Pushed down by hand, this part locks a drone's removable wing to its body, and a pull frees it again. A steel stud on the wing enters the body sideways; its neck is 5 mm across and 3.5 mm long, between shoulders 8 mm across. The part drops into a slot in the body, 37.5 mm long and 3.5 mm wide, whose floor lies 10 mm below the stud's axis and whose mouth is about 14 mm above it. Rubber bumpers between wing and body must be squeezed by 0.3 mm, and the wing may stop up to 1 mm short; the part itself must draw it in. In flight the rotors pull the wing outward with about 10 N. It is used outdoors by one person without tools, and each aircraft has two: 400 a year.

It must snap, slide on steel and survive daily use, so I choose acetal. A flat plate 37 × 3 mm in section fits the slot with 0.5 mm of play, and its outline can be laser-cut.

A fork at the bottom grips the neck. Its throat is 4.2 mm wide, so the 5 mm neck spreads each finger by 0.4 mm before it snaps into a 5.2 mm seat. Slots 2 mm wide on both sides free the fingers, and a third divides them above the seat. With about 16 mm of length and 4 mm of width, the strain stays near 1 %. The throat opens to 6 mm at the tip to find the neck.

Drawing the wing home needs a wedge. A ramp is milled on each face of the tip, 1 mm in 7 mm, so the thickness grows from 1 to 3 mm. The face against the stud's head draws the wing in by 1 mm; with a ramp on the other face too, one key serves both wings.

The plate rises 34 mm above the stud, which leaves about 20 mm to grip. Three holes there help the fingers.

The part in CadQuery (millimetres):

```python
"""Wing key. Pushed down its slot, its ramps draw the wing home by the stud's head, and two fingers snap round the neck. Origin on the stud."""

import cadquery as cq

STUD_Z = 10
STUD_NECK = 5
KEY_LONG = 37
KEY_THICK = 3
KEY_TOP = 44
KEY_FORK, KEY_RAMP = 10, (7, 1)  # its reach past the stud; length and rise of the ramp on each face of its tip


def make_key_blank():
    half, top = KEY_LONG / 2, KEY_TOP - STUD_Z
    flat = (
        cq.Sketch()
        .polygon([(-half, -KEY_FORK), (half, -KEY_FORK), (half, top), (-half + 6, top), (-half, top - 13), (-half, -KEY_FORK)])
        .vertices(">Y")
        .fillet(3)
        .reset()
        .push([(x, top - 7) for x in (-8.5, 1.5, 11.5)])
        .circle(2.6, mode="s")
        .reset()
        .circle(STUD_NECK / 2 + 0.1, mode="s")  # the fork
        .polygon([(-2.1, 0), (-2.1, -3), (-3, -KEY_FORK), (3, -KEY_FORK), (2.1, -3), (2.1, 0), (-2.1, 0)], mode="s")
        .push([(0, 7)])
        .slot(14 - 2, 2, angle=90, mode="s")
        .reset()
        .push([(-6, 0), (6, 0)])
        .slot(28 - 2, 2, angle=90, mode="s")
        .reset()
    )
    return cq.Workplane("XZ", origin=(0, KEY_THICK / 2, 0)).placeSketch(flat).extrude(KEY_THICK)


long, rise = KEY_RAMP
ramp = (
    cq.Workplane("YZ", origin=(-KEY_LONG, 0, 0))
    .polyline([(KEY_THICK / 2 - rise, -KEY_FORK), (KEY_THICK / 2, -KEY_FORK), (KEY_THICK / 2, long - KEY_FORK)])
    .close()
    .extrude(2 * KEY_LONG)
)
key = make_key_blank().cut(ramp).cut(ramp.mirror("XZ"))

result = key
```
